- Job: turns the output of an ankle drive into push and pull on a rod to the robot's heel.
- Datum: centre of the drive's output face.
- Drive: pilot 14 mm; six M4 on a 34 mm circle, the first 30° from the crank's arm; two 5 mm pins, 5 mm high, on a 26 mm circle, 120° and 240° from the crank's arm.
- Rod: ball centre 55 mm from the axis and 19 mm out from the face. The ball is 16 mm wide, with a 9 mm neck, and is held by an M6 × 25 screw.
- Torque 23 N m rated and 65 N m peak, reversing, over as much as 52° to either side of square to the rod.
- Indoors, exposed beside the shin.
- 600 a year.

Peak torque puts 65 / 0.055 = 1,180 N on the rod when it is square to the arm, and 1,900 N at 52°. The two pins take 2.5 kN each over 5 × 5 mm, which is 100 MPa. 7075 bears that and keeps the crank light, so I mill it from plate.

The body is 8 mm thick. Only a 12 mm boss at the arm's end rises to 11 mm: half the ball's width on top of that puts its centre at the required 19 mm, and gives the M6 screw 9 mm of thread.

The neck of the arm is 16 mm wide. Bending there is 1,180 × 27 / 341 = 93 MPa. At 52° the rod also loads the arm lengthwise with 1,510 N, 15 mm off its middle, which adds 145 MPa. The 240 MPa in all is about half the yield of 7075. As the load reverses, fatigue counts too: 7075 bears about 160 MPa for 5 × 10⁸ reversals. The rated 23 N m gives 240 × 23 / 65 = 85 MPa at 52°, well below that. Peak torque at 52° is above it, so it may serve to catch a stumble, but not at every step. The hub is cut back to a lobe round each screw, which removes metal that carries little.

The part in FreeCAD (millimetres):

```python
"""Ankle crank. From the drive's output face, with its arm along y and a lobe round each screw."""

import math
import FreeCAD as App
import Part
from FreeCAD import Vector


def polar(r, degrees, u=0, v=0):
    return u + r * math.cos(math.radians(degrees)), v + r * math.sin(math.radians(degrees))


def circle_of(d, count, start=0, u=0, v=0):
    return [polar(d / 2, start + k * 360 / count, u, v) for k in range(count)]


CLEAR = {2: 2.4, 2.5: 2.9, 3: 3.4, 4: 4.5, 5: 5.5, 6: 6.6}  # ISO 273 medium
SLIP = 0.04
LEAD_IN = 0.3

FACE = 11  # height of the output face
TAPS = (4, 34)  # thread, circle of six
PINS = (5, 26)  # diameter, circle of the two drive pins
PILOT = 14
PIN_ANGLES = (210, 330)
PIN_PLAY = 0.03
SHIN_ROOM = 18
ROD_X = 48
ANKLE_CRANK = 55
BALL_W = 16


def belt(*wheels):
    """The face inside tangents and arcs run anticlockwise round circles (u, v, r); a negative r is a hollow, 0 a sharp corner."""
    runs = []
    for (u, v, r), (p, q, s) in zip(wheels, wheels[1:] + wheels[:1]):
        slope = (s - r) / math.hypot(p - u, q - v)
        heading = math.atan2(q - v, p - u) - math.asin(slope)
        out = Vector(math.sin(heading), -math.cos(heading), 0)
        runs.append((Vector(u, v, 0) + out * r, Vector(p, q, 0) + out * s, heading))
    edges = []
    for (u, v, r), (_, arrive, before), (leave, end, after) in zip(wheels, runs[-1:] + runs, runs):
        if (leave - arrive).Length > 1e-6:
            half = before + ((after - before) % math.tau - (math.tau if r < 0 else 0)) / 2
            middle = Vector(u + r * math.sin(half), v - r * math.cos(half), 0)
            edges.append(Part.Arc(arrive, middle, leave).toShape())
        if (end - leave).Length > 1e-6:
            edges.append(Part.LineSegment(leave, end).toShape())
    return Part.Face(Part.Wire(edges))


def holes(a, b, d, spots):
    return [Part.makeCylinder(d / 2, b - a, Vector(u, v, a)) for u, v in spots]


CRANK_BOSS = ROD_X - BALL_W / 2 - SHIN_ROOM - FACE

lobes = [wheel for k in range(2, 8) for wheel in ((*polar(17, 60 * k), 6), (*polar(22, 60 * k + 30), -4.5))][:-1]
profile = belt(*lobes, (14, 28, -6), (0, ANKLE_CRANK, 7.5), (-14, 28, -6))
crank = profile.extrude(Vector(0, 0, CRANK_BOSS - 3))
crank = crank.fuse(Part.makeCylinder(12 / 2, 3, Vector(0, ANKLE_CRANK, CRANK_BOSS - 3))).removeSplitter()

# Pilot bore, screw holes and pin holes of a link that is bolted to a drive's output
bore = PILOT + SLIP
cutters = holes(0, CRANK_BOSS, bore, [(0, 0)])
cutters += holes(0, CRANK_BOSS, CLEAR[TAPS[0]], circle_of(TAPS[1], 6))
cutters += holes(0, CRANK_BOSS, PINS[0] + PIN_PLAY, [polar(PINS[1] / 2, angle) for angle in PIN_ANGLES])
cutters += holes(0, CRANK_BOSS, 6, [(0, ANKLE_CRANK)])
for cutter in cutters:
    crank = crank.cut(cutter)
crank = crank.cut(Part.makeCone(bore / 2 + LEAD_IN, bore / 2, LEAD_IN))

result = crank
Part.show(result)
```
